- Thumb pad on the steel release lever of a bar clamp.
- The lever's tail is a flat strip, 13 mm wide and 2.5 mm thick, with 2 mm corner radii at its end. A 4 mm hole goes through it, centred 6 mm from the end.
- The thumb pushes square to the flat side, with an estimated 120 N at 750 N clamped and up to 150 N on a dry bar.
- It must go on by hand at the bench, and stay on when the clamp is pulled from a tool bag.
- Either hand uses it.
- Oil, glue and sawdust; 5 to 40 °C.
- One per clamp, 100,000 a year.

A bare steel strip would hurt the thumb at 120 N. The cap widens the end to 16.2 x 5.7 mm over a length of 14 mm, with rounded edges, so the thumb sees roughly 0.5 MPa.

TPE is soft enough to be both pad and fastener. The pocket is 0.15 mm undersize on every side and grips the strip. Two pips, one on each broad wall, drop 0.6 mm into the strip's hole from both faces. Their sides slope, so the cap pushes on by hand and the pips strip off the mould's core without a slide.

Walls and end are 1.6 to 1.75 mm thick. The pocket is 12.4 mm deep and opens at one end, which makes it a straight-pull moulding parted at the mouth. It is symmetrical about the strip, so it fits either way round.

CAD program (CadQuery, mm):

```python
"""Release cap."""

import cadquery as cq

CORE_DRAFT = 0.6
PLATE_T = 2.5
LEVER_T = PLATE_T
LEVER_W = 13
CAP_L, CAP_WALL, CAP_SQUEEZE = 14, 1.6, 0.15
CATCH_D, CATCH_AT, CATCH_H = 4, 6, 0.6  # a hole in the lever's tail, and the cap's pips in it

w, t = LEVER_W / 2 + CAP_WALL, LEVER_T / 2 + CAP_WALL
outline = cq.Sketch().rect(2 * w, 2 * t).vertices().fillet(1.8)
cap = (
    cq.Workplane("XY")
    .placeSketch(outline)
    .extrude(CAP_L, taper=CORE_DRAFT)
    .faces(">Z")
    .edges()
    .fillet(1.3)
)

# grips the lever's tail
pocket = (
    cq.Workplane("XY")
    .rect(LEVER_W - 2 * CAP_SQUEEZE, LEVER_T - 2 * CAP_SQUEEZE)
    .extrude(CAP_L - CAP_WALL)
)

pip = (
    cq.Workplane("ZX", origin=(0, -(LEVER_T / 2 + 0.2), CAP_L - CAP_WALL - CATCH_AT))
    .circle((CATCH_D + 0.1) / 2)
    .extrude(CATCH_H + 0.2, taper=40)
)

result = cap.cut(pocket).union(pip).union(pip.mirror("XZ"))
```
